Two hand sleeves slide together along a Ø40 tube but turn separately. This part closes the front sleeve's rear end and holds the rear sleeve to it through a clamped, turning joint.

All stations run forward from the rear sleeve's front face:

- A Ø48 neck stands on that face. A ring on it, Ø54, has its clamping face at 11.2 mm and ends at 23.7 mm.
- Two plastic thrust washers, 54 × 48.2 × 1.5 mm, and a wave spring go between face and ring. The spring is 2.9 mm high when free, has 16 N/mm, and must clamp with 27 N.
- The front sleeve starts at 22.5 mm: Ø69 outside, Ø59 bore, three M2.5 threads 8 mm deep at 32 mm radius.
- Inside it, a loose shield ring, 58.5 × 42 mm, needs a seat at 24.5 mm.

Pulled back by the rear sleeve while the front one is locked, the joint carries about 273 N. It is baked at 230 °C in air. Keep it light; we build 60 a year.

A lip between the two washers does the main job. The spring gives 27 N when pressed from 2.9 to 1.2 mm, so the lip must be 11.2 − 2 × 1.5 − 1.2 = 7 mm thick. Its Ø49.5 bore clears the neck by 0.75 mm a side. The washers bear on 366 mm² of it, so 273 N gives only 0.7 N/mm². Aluminium carries that easily and keeps the cap light.

I turn it from 6061-T6 and anodise it black. The Ø55.5 room ahead of the lip clears the ring by 0.75 mm a side. The cap starts 0.5 mm ahead of the rear sleeve, so the two never rub. A Ø58.9 spigot, 2 mm long, centres it in the front sleeve and seats the shield ring 0.8 mm clear of the turning ring.

Three M2.5 screws share the pull, 91 N each. Their counterbores are 8 mm deep, which sinks the heads below the 4.5 mm bevel. At Ø6 they break 0.5 mm through the cap's side. Left round, they would open three gaps there, 3.4 mm wide, with sharp edges of about 32° where a hand grips. So the 6 mm cutter runs straight out through the side. That makes three slots, 6 mm wide, whose side edges stand at about 85° and are broken by 0.3 mm before the cap is anodised. The square edge of each slot's floor lies 0.25 mm outside the screw's head, and is deburred with the rest.

The part in OpenSCAD (millimetres):

```openscad
// Rear cap. z = 0 is its rear face, 0.5 mm ahead of the rear sleeve's front face; z points forward.

$fn = 96;

EDGE = 0.3;
LOOSE_PLAY = 0.1;
FRONT_D = 69;
CAP_CHAMFER = 4.5;
REAR_CAP_L = 22;
CAP_SCREW_R = 32;
CAP_SCREW_ANGLES = [90, 210, 330];
CAP_HOLE_D = 2.7;
CAP_COUNTERBORE_D = 6;
REAR_COUNTERBORE = 8;
SLEEVE_GAP = 0.5;
SLEEVE_BORE = 59;
CAP_SPIGOT_D = SLEEVE_BORE - LOOSE_PLAY;  // with room for the anodising
CAP_SPIGOT_L = 2;
LINK_ROOM_D = 55.5;
LINK_LIP_BORE = 49.5;
LINK_LIP_L = 7;
WASHER_T = 1.5;
LINK_LIP_Z = WASHER_T - SLEEVE_GAP;

top = REAR_CAP_L + CAP_SPIGOT_L;
thrust_face = LINK_LIP_Z + LINK_LIP_L;
slot_edge = sqrt(pow(FRONT_D / 2, 2) - pow(CAP_COUNTERBORE_D / 2, 2)) - CAP_SCREW_R;  // from a screw's axis out to its slot's edges
eps = 0.01;

// Half the section of a turned piece, from [diameter, z] corners.
module half_section(corners) {
    polygon([for (c = corners) [c[0] / 2, c[1]]]);
}

// Breaks both side edges of a screw's slot, which lie at x = 0 and run along z.
module slot_flare(length) {
    side = CAP_COUNTERBORE_D / 2;
    linear_extrude(height = length)
        polygon([[-EDGE, -side], [EDGE, -side - 2 * EDGE], [EDGE, side + 2 * EDGE], [-EDGE, side]]);
}

// A screw hole up through the cap, its counterbore open at the rear and run out through the side (x) as a slot.
module screw_hole() {
    translate([0, 0, -eps])
        cylinder(d = CAP_HOLE_D, h = top + 2 * eps);
    translate([0, 0, -eps])
        cylinder(d = CAP_COUNTERBORE_D, h = REAR_COUNTERBORE + eps);
    translate([0, -CAP_COUNTERBORE_D / 2, -eps])
        cube([CAP_COUNTERBORE_D, CAP_COUNTERBORE_D, REAR_COUNTERBORE + eps]);
    translate([slot_edge, 0, -eps])
        slot_flare(REAR_COUNTERBORE + eps);
    translate([slot_edge, 0, CAP_CHAMFER])  // and down along the bevel
        rotate([0, 45, 0])
            translate([0, 0, -CAP_COUNTERBORE_D / 2])
                slot_flare(CAP_COUNTERBORE_D / 2);
}

difference() {
    rotate_extrude($fn = 192)
        half_section([
            [LINK_ROOM_D, 0],
            [FRONT_D - 2 * CAP_CHAMFER, 0],
            [FRONT_D, CAP_CHAMFER],
            [FRONT_D, REAR_CAP_L],
            [CAP_SPIGOT_D, REAR_CAP_L],
            [CAP_SPIGOT_D, top - EDGE],
            [CAP_SPIGOT_D - 2 * EDGE, top],
            [LINK_ROOM_D, top],
            [LINK_ROOM_D, thrust_face],
            [LINK_LIP_BORE, thrust_face],
            [LINK_LIP_BORE, LINK_LIP_Z],
            [LINK_ROOM_D, LINK_LIP_Z]
        ]);

    for (a = CAP_SCREW_ANGLES)
        rotate([0, 0, a])
            translate([CAP_SCREW_R, 0, 0])
                screw_hole();
}
```
